- A camera platform leans on an upright aluminium plate through one M6 levelling screw. This piece goes between the screw's tip and the plate.
- Datum: the plate's face, on the screw's axis.
- Its seat in the platform is a 13.5 mm bore, from 1.5 mm to 11.5 mm off the plate. The mouth widens to 15.2 mm, and the bore is straight from 4.9 mm on. The screw comes through the floor.
- The plate has a row of screw holes with mouths 11.6 mm across. The piece may come to rest over any of them.
- Push: up to 1.3 kN. The screw turns under load and must not mark the plate.
- It must stay in its seat when the platform is taken off.
- 200 a year.

A screw tip turning on aluminium would dig in, and could drop into a hole. A brass slug takes the rubbing at its back and stands still against the plate.

It is 13 mm across, for 0.25 mm of play all round in its seat, and 10 mm long, so 1.5 mm is left behind it for the screw to push through. With 0.5 mm chamfers its face is 12 mm wide. That bridges an 11.6 mm mouth by only 0.2 mm all round, so it is better not to leave it centred on a hole.

A groove 2 mm wide, with an 11 mm floor, takes an 11 × 1.5 O-ring. The ring stands 14 mm across and grips the bore. It sits 7 mm from the plate, in the straight part of the seat. The slug is turned in two chuckings.

The model, in CadQuery:

```python
"""Jack pad. Bears on the back plate for the jacking screw, and bridges its holes. An O-ring keeps it in its seat"""

import cadquery as cq

JACK_PAD_D, JACK_PAD_T, JACK_SEAT_D = 13, 10, 13.5
PAD_RING_D = 11
PAD_GROOVE_W = 2
PAD_RING_AT = 7

groove = (
    cq.Workplane("XY")
    .workplane(offset=PAD_RING_AT - PAD_GROOVE_W / 2)
    .circle(JACK_SEAT_D / 2)
    .circle(PAD_RING_D / 2)
    .extrude(PAD_GROOVE_W)
)

pad = (
    cq.Workplane("XY")
    .circle(JACK_PAD_D / 2)
    .extrude(JACK_PAD_T)
    .edges("%CIRCLE")
    .chamfer(0.5)
    .cut(groove)
)

result = pad
```
